This plate joins four rail guide blocks to the load that they carry on a filling machine's linear axis. Take the blocks' top plane as z 0 and their common centre as origin, x along the travel. The blocks are 34 wide, centred at (±42, ±31), each with M4 threads on a 26 mm square; one rail's pair must be located sideways and the other left to find its place. A belt clamp hangs below, with M4 inserts at (±16, −3.5). Risers 80 × 17 stand at y ±75.5, each with a 6 mm dowel at x 0; one kind of load is screwed down from above at x ±19 with M5, another from below at x ±31. Beam walls end at z −0.5, and cover lips hang at z 7 from y 56 to 65. One riser may press with 300 N, and buffers meet the plate's ends at x ±75. We need 240 a year.

Only 7 mm is free under the cover's lips, and the load stands outside them, so the plate has to be thin and stiff. Steel S235 at 5.8 mm leaves 1.2 mm of air. With 300 N on one riser, the 80 mm wide arm sees 300 × 22.5 / 448 ≈ 15 MPa and dips about 0.01 mm.

The outline is a cross: 150 × 106 mm over the blocks and 80 × 168 mm over the risers. It is laser cut from 6 mm plate, then drilled, tapped and reamed in a jig. Both faces are ground, because four blocks screwed to a bent plate would bind on their rails.

Two pressed dowels at (±42, 11) touch the sides of one rail's blocks. The other pair has only 4.5 mm clearance holes. Each arm has both tapped M5 holes and 5.5 mm holes, so the same plate takes either load. The clamp's screws are countersunk.

The model, in OpenSCAD:

```openscad
// Carriage plate. Origin: in the middle of the beam's underside, 46 under the blocks' top plane, so the plate's underside is z = 46.

$fn = 96;
eps = 0.01;

CLEARANCE = [[3, 3.4], [4, 4.5], [5, 5.5], [6, 6.6]];
LEAD_IN = 0.5;
DOWEL_D = 6;
DOWEL_SEAT = 5.97;

function pair(a, b) = [[-a, b], [a, b]];
function four(a, b) = [for (i = [-1, 1], j = [-1, 1]) [i * a, j * b]];
function shifted(pattern, centres) = [for (c = centres, p = pattern) p + c];

BEAM_W = 106;
RAIL_Y = 31;
RIB_TOP = 18;
BLOCK_TOP = 28;
BLOCK_HOLES = four(13, 13);
BLOCK_X = 42;
BLOCK_W = 34;
BLOCKS = four(BLOCK_X, RAIL_Y);
BLOCK_DOWELS = pair(BLOCK_X, RAIL_Y - (BLOCK_W + DOWEL_D) / 2);  // one rail's blocks lie against the dowels; the other's find their place
CARRIAGE_Z = RIB_TOP + BLOCK_TOP;
CARRIAGE_T = 5.8;  // ground flat from 6 mm plate
CARRIAGE_L = 150;
CARRIAGE_TOP = CARRIAGE_Z + CARRIAGE_T;
RISER_L = 80;
RISER_W = 17;
RISER_Y = 75.5;
RISER_INNER = 19;
RISER_OUTER = 31;
CLAMP_Y = -3.5;
CLAMP_SCREWS = pair(16, CLAMP_Y);
CORNER_R = 2;

module drill(spots, d) {
    for (p = spots)
        translate([p[0], p[1], CARRIAGE_Z - eps])
            cylinder(d = d, h = CARRIAGE_T + 2 * eps);
}

// A thread.
module tap(spots, d) {
    drill(spots, d);
}

// A through hole of radius r with a 90 degree sink that opens to radius mouth.
module sunk_hole(spots, r, mouth) {
    for (p = spots)
        translate([p[0], p[1], CARRIAGE_TOP])
            rotate_extrude()
                polygon([
                    [0, eps],
                    [mouth + eps, eps],
                    [r, r - mouth],
                    [r, -CARRIAGE_T - eps],
                    [0, -CARRIAGE_T - eps]
                ]);
}

// An H7 hole.
module ream(spots, d) {
    sunk_hole(spots, d / 2, d / 2 + LEAD_IN);
}

// For ISO 10642.
module countersink(spots, screw) {
    sunk_hole(spots, lookup(screw, CLEARANCE) / 2, 1.12 * screw);
}

module outline() {
    // rounds the inner and the outer corners
    offset(r = CORNER_R) offset(r = -2 * CORNER_R) offset(delta = CORNER_R) {
        square([CARRIAGE_L, BEAM_W], center = true);
        square([RISER_L, 2 * RISER_Y + RISER_W], center = true);
    }
}

module plate() {
    difference() {
        translate([0, 0, CARRIAGE_Z])
            linear_extrude(height = CARRIAGE_T)
                outline();
        drill(shifted(BLOCK_HOLES, BLOCKS), lookup(4, CLEARANCE));
        countersink(CLAMP_SCREWS, 4);
        tap(four(RISER_INNER, RISER_Y), 5);
        drill(four(RISER_OUTER, RISER_Y), lookup(5, CLEARANCE));
        ream(BLOCK_DOWELS, DOWEL_SEAT);
        ream([for (s = [-1, 1]) [0, s * RISER_Y]], DOWEL_D);
    }
}

plate();
```
